On the shaft of a small servo motor, this gear starts the reduction: it turns at up to 17,800 rpm and passes on 12 mN·m at stall. Taking its lower end as z 0, it drives a steel wheel of 50 teeth, module 0.3, 20° pressure angle, profile shift −0.5, whose axis is 8.85 mm away and whose face runs from z 1.7 to 2.7. The shaft is 1.5 mm in diameter with a flat 0.15 mm deep from z 0 to 2.85, and the gear turns in a greased chamber 4 mm in diameter that is closed at z 3.1; 4,000 are needed a year.

The centre distance settles the teeth: 2 × 8.85 / 0.3 = 59, less the wheel's 50, leaves 9. So few teeth would be undercut, and a profile shift of +0.5 prevents that and balances the wheel's −0.5.

The load is light, 12 mN·m / 1.35 mm = 9 N at the teeth. Brass C360 carries it, cuts cleanly and runs well against steel. The pinion is turned from bar, broached for the shaft and its flat, and hobbed.

Only 0.36 mm of metal lies between the bore and the tooth roots, and a press fit could split it. The bore therefore has 0.02 mm of play for adhesive, and the flat carries the torque. The wheel needs just 1 mm of face, but I use the flat's whole 2.85 mm for the bond, which still clears the chamber's roof by 0.25 mm. A lead-in at the lower end helps it onto the shaft.

The model, in build123d:

```python
"""Motor pinion."""

import math
from build123d import *

LEAD_IN, LEAD_ANGLE = 0.3, 30  # the bore's lead-in is at 45 degrees; the angle only sets the default flare of mouth(), which is not used here
LEAD_FLARE = LEAD_IN * math.tan(math.radians(LEAD_ANGLE))
FINE_THINNING = 0.015
MOTOR_PINION = (0.3, 9, 0.5, 3.5, FINE_THINNING)
PRESSURE_ANGLE = 20
MOTOR_PINION_L = 2.85
BOND_PLAY = 0.02
MOTOR_SHAFT_D = 1.5
MOTOR_FLAT = 0.15


def polar(r, angle):
    return r * math.cos(angle), r * math.sin(angle)


def root_d(gear):
    module, teeth, shift = gear[:3]
    return module * (teeth + 2 * shift - 2.5)


def flank(gear, outside=None, angle=PRESSURE_ANGLE):
    """Radius and half the tooth's angle at the root, and at the start, middle and end of the involute."""
    module, teeth, shift, tip_d, thinning = gear
    alpha, pitch_r = math.radians(angle), module * teeth / 2
    base_r, tip_r, root_r = pitch_r * math.cos(alpha), (outside or tip_d) / 2, root_d(gear) / 2
    at_base = (module * (math.pi / 2 + 2 * shift * math.tan(alpha)) - thinning) / (2 * pitch_r) + math.tan(alpha) - alpha
    start_r = max(base_r, root_r + 0.1 * module)
    rolls = [(r, math.acos(base_r / r)) for r in (start_r, (start_r + tip_r) / 2, tip_r)]
    points = [(r, at_base - math.tan(a) + a) for r, a in rolls]
    return [(root_r, points[0][1] + (start_r - root_r) / (3 * root_r)), *points]


def toothed(gear, z=0, outside=None, angle=PRESSURE_ANGLE):
    """A gear's outline at height z, with a tooth on +x."""
    side, pitch = flank(gear, outside, angle), 2 * math.pi / gear[1]
    rise, fall = [polar(r, -half) for r, half in side], [polar(r, half) for r, half in side]
    with BuildLine() as tooth:
        Line(*rise[:2])
        ThreePointArc(*rise[1:])
        RadiusArc(rise[3], fall[3], -side[3][0])
        ThreePointArc(*fall[:0:-1])
        Line(fall[1], fall[0])
        RadiusArc(fall[0], polar(side[0][0], pitch - side[0][1]), -side[0][0])
    with BuildSketch(Plane.XY.offset(z)) as outline:
        make_face([edge.rotate(Axis.Z, k * 360 / gear[1]) for k in range(gear[1]) for edge in tooth.edges()])
    return outline.sketch


def turned(points):
    """A half section (radius, z), to be revolved about z."""
    with BuildSketch(Plane.XZ) as section:
        Polygon(*points, align=None)
    return section.sketch


def mouth(d, z, way, flare=LEAD_FLARE):
    """The half section of a bore's lead-in at z; way is 1 where the bore runs up from there, and -1 where it runs down."""
    return turned([(0, z), (d / 2 + flare, z), (d / 2, z + way * LEAD_IN), (0, z + way * LEAD_IN)])


def flatted(z=0, play=0):
    """The section of the motor's shaft, with its flat toward +x."""
    with BuildSketch(Plane.XY.offset(z)) as outline:
        Circle((MOTOR_SHAFT_D + play) / 2)
        with Locations(((MOTOR_SHAFT_D + play) / 2 - MOTOR_FLAT, 0)):
            Rectangle(MOTOR_SHAFT_D, MOTOR_SHAFT_D, align=(Align.MIN, Align.CENTER), mode=Mode.SUBTRACT)
    return outline.sketch


with BuildPart() as pinion:
    extrude(toothed(MOTOR_PINION), MOTOR_PINION_L)
    revolve(mouth(MOTOR_SHAFT_D + BOND_PLAY - 2 * MOTOR_FLAT, 0, 1, LEAD_IN), Axis.Z, mode=Mode.SUBTRACT)
    extrude(flatted(play=BOND_PLAY), MOTOR_PINION_L, mode=Mode.SUBTRACT)

result = pinion.part
```
